- Joins a lengthwise rail to the rear cross beam of a rover's chassis. Both are 60 mm square aluminium tubes with 3 mm walls. The rail butts against the beam's side, with top and bottom faces level.
- Datum: the point on the beam's rear edge in line with the rail's outer side. Forward from it the beam covers 0 to 60 mm, and the rail starts at 60. Inward, the rail covers 0 to 60 mm; the beam runs on both ways.
- One part lies on the upper face and one on the lower, at both rails: four a machine, 40 a year.
- A support strip crosses the rail's upper face from 97 mm forward of the datum; beyond 65 mm inward it starts at 85 mm.
- An enclosure lies 3 mm above the upper face, from 63 mm inward and 32 mm forward of the datum. A folding leg swings 10 mm below the lower face, so plate and rivet heads must stay within that.
- Load on each part: 260 N across the joint, up or down, and 3000 N along the rail. The latter comes from a drive wheel's peak thrust of 364 N, which acts at the ground, 492 mm below the beam's middle.
- The tubes' insides cannot be reached. Outdoor use.

The tubes are closed, so the joint has to be made from outside with blind rivets, and a flat plate is enough. It is laser-cut from 3 mm 6061-T6 and anodised against weather.

Three 6.5 mm holes sit over the beam, at (13, 15), (65, 15) and (36, 46) mm inward and forward of the datum. Two more sit over the rail at 79 mm forward. The plate is 78 mm wide on the beam, which spreads the first two rivets 52 mm apart against racking, and narrows to the rail's 60 mm. It ends at 94 mm, 3 mm short of the support strip where that crosses the rail. The sloping edge passes the strip's corner, at 65 mm inward and 85 mm forward, by only 0.2 mm; the strip goes on after the plate and is set clear of it within the play of its screws.

The 260 N bends the plate over the 33 mm between the rivet rows: 260 × 33 / 2 = 4.3 N m. In the row of the rail's two holes about 55 mm of width remains, which gives roughly 52 MPa. That is low for this alloy. The 3000 N along the rail adds 3000 / (55 × 3) = 18 MPa; the sum of 70 MPa is still low. It also puts 1500 N of shear on each of the rail's two rivets, so these are 6.4 mm steel ones, which carry over 3 kN each.

The model, in FreeCAD:

```python
"""Rear gusset. x runs inward and y forward from the datum; z = 0 lies halfway through the thickness, 1.5 off the tubes' face."""

import FreeCAD as App
import Part
from FreeCAD import Vector

TUBE = 60
RIVET_HOLE, GUSSET_T = 6.5, 3
BEAM_RIVETS = [(13, 15), (65, 15), (36, 46)]  # from the corner at the datum
SHORT_RIVETS = [(15, 79), (45, 79)]
GUSSET_W = 78
CORNER_RADIUS = 3


def gusset(length, rivets):
    corners = [(0, 0), (GUSSET_W, 0), (GUSSET_W, TUBE), (TUBE, length), (0, length)]
    points = [Vector(x, y, -GUSSET_T / 2) for x, y in corners]
    outline = Part.Face(Part.makePolygon(points + points[:1]))
    plate = outline.extrude(Vector(0, 0, GUSSET_T))
    upright = [e for e in plate.Edges if e.BoundBox.ZLength > GUSSET_T / 2]
    plate = plate.makeFillet(CORNER_RADIUS, upright)

    holes = [
        Part.makeCylinder(RIVET_HOLE / 2, GUSSET_T + 2, Vector(u, v, -GUSSET_T / 2 - 1))
        for u, v in BEAM_RIVETS + rivets
    ]
    return plate.cut(holes)


REAR_GUSSET = gusset(94, SHORT_RIVETS)

result = REAR_GUSSET
Part.show(result)
```
